This bulkhead closes the flooded nose of a survey robot and locks it to the dry section behind. 20 a year. Datums: joint plane and hull axis.

Ahead, it sits in the nose shell: bore 188.5 mm, opening to 192.4 over the last 8, with eleven M3 clearance holes 17.5 ahead of the joint, every 30° from 30° to 330° off the top.

Behind is a socket. Its twelve teeth are 6 thick, 159 across inside, and centred at 15°, 45° and so on; the notches between them are 22 wide and reach 168 across. A race of 170 follows, to 12.2, then a sealing bore of 152 from 14.7 to 39. The nose turns 15° to lock; a 3 mm pin in the race, 11.7 to starboard of the bottom, stops it.

An M20 x 1 connector on the axis seals on a face 30 behind the joint. Seawater at 5 MPa, 6.3 in test, acts from ahead.

Sea pressure on the web settles this part. Over a radius of 67 mm, a 20 mm web sees about 1.24 × 6.3 × (67/20)² = 88 MPa in the test. The connector's hole can double that to 175, still under the 240 or so at which 6061-T6 yields. A 5 mm web would see sixteen times as much.

It is turned from a disc, and only the gaps between the lugs are milled. Twelve lugs, 167 across and about 16 wide, pass the notches and overlap the teeth by 4 mm from behind, with 0.15 of axial play so that the lock turns freely.

The spigot is 151.9 across and carries two grooves for 3.55 mm cord, squeezed 21 %. The rim inside the shell has no O-ring, because the nose is wet anyway. Its 8 mm wall holds 5 mm of M3 thread for each screw. The aluminium is hard anodised against seawater.

The part in FreeCAD (millimetres):

```python
"""Nose bulkhead."""

import FreeCAD as App
import Part
from FreeCAD import Vector

SEAT_R, LIP_R, LIP = 93, 96, 8  # the rim is stepped as for a sealed tube with a seat of 186; the nose shell has no seat, only the lip that hides the flange
GUIDE_R = SEAT_R + 1  # the rim's wider part, where the screws are
FIT = 0.06  # off a sealed spigot's radius, with room for anodising
PLUG_L = 32
PLUG_SEAL = 23
GROOVE_W = 4.8
GROOVE_D = 2.8
SCREW_ROW, SCREW_ANGLES = 17.5, range(30, 360, 30)
RING_R, SCREW_R, FLANGE_R = SEAT_R - FIT, GUIDE_R - FIT, LIP_R - 0.1
TEETH = 12
LOCK_PLAY = 0.15
TOOTH_L = 6
NECK_R, LUG_R, LUG_END, GAP_W, GAP_R, LOCK_CORNER = 77.5, 83.5, 12, 27, 78.2, 3.5
SEAL_R, SPIGOT_L, LOCK_SEALS = 76, 30, (15.2, 22)
NOSE_WEB = 20  # the web behind the flooded nose bears 50 bar
BUS_THREAD = 20

ORIGIN, AXIS_Y, AXIS_Z = Vector(0, 0, 0), Vector(0, 1, 0), Vector(0, 0, 1)


def ring_groove(y):
    """The outline of a seal's groove in the lock's spigot."""
    top, floor = SEAL_R - FIT, SEAL_R - GROOVE_D
    return [(top, y), (floor, y), (floor, y + GROOVE_W), (top, y + GROOVE_W)]


def turned(points, axis):
    """Turns a closed outline around an axis through the origin."""
    return Part.Face(Part.makePolygon(points + points[:1])).revolve(ORIGIN, axis, 360)


# threads are plain, at their major diameter
outside = [
    (RING_R - 0.6, -PLUG_L),
    (RING_R, 1.5 - PLUG_L),
    (RING_R, 2.2 - PLUG_SEAL),
    (SCREW_R, 3.2 - PLUG_SEAL),
    (SCREW_R, -LIP),
    (FLANGE_R, -LIP),
    (FLANGE_R, -0.5),
    (FLANGE_R - 0.5, 0),
    (NECK_R, 0),
    (NECK_R, TOOTH_L + LOCK_PLAY),
    (LUG_R, TOOTH_L + LOCK_PLAY),
    (LUG_R, LUG_END - 0.5),
    (LUG_R - 0.5, LUG_END),
    (SEAL_R - FIT, LUG_END),
]
for y in LOCK_SEALS:
    outside += ring_groove(y)
outside += [(SEAL_R - FIT, SPIGOT_L - 1.5), (SEAL_R - 0.7, SPIGOT_L)]

inside = [
    (86.5, -PLUG_L),
    (86, 0.5 - PLUG_L),
    (86, -9),
    (70, -5),
    (70, SPIGOT_L - NOSE_WEB - 3),
    (67, SPIGOT_L - NOSE_WEB),
    (BUS_THREAD / 2, SPIGOT_L - NOSE_WEB),
    (BUS_THREAD / 2, SPIGOT_L),
]
bulkhead = turned([Vector(x, y, 0) for x, y in outside + inside[::-1]], AXIS_Y)

# gaps between the lock's teeth
gap = Part.makeBox(20, LUG_END - TOOTH_L, GAP_W, Vector(GAP_R, TOOTH_L, -GAP_W / 2))
corners = [e for e in gap.Edges if e.BoundBox.YLength > 1]
gap = gap.makeFillet(LOCK_CORNER, corners)
cutters = [gap.rotated(ORIGIN, AXIS_Y, i * 360 / TEETH) for i in range(TEETH)]

# tapped holes for the screws
d, thread, pitch = 3, 5, 0.5
depth = thread + 1.6 * pitch
r, core = d / 2, (d - pitch) / 2
points = [(0, 0.4), (r, 0.4), (r, -thread), (core, -thread), (core, -depth), (0, -depth - 0.6 * core)]
hole = turned([Vector(x, 0, z) for x, z in points], AXIS_Z)
hole = hole.translated(Vector(0, -SCREW_ROW, SCREW_R))
cutters += [hole.rotated(ORIGIN, AXIS_Y, a) for a in SCREW_ANGLES]

result = bulkhead.cut(cutters).removeSplitter()
Part.show(result)
```
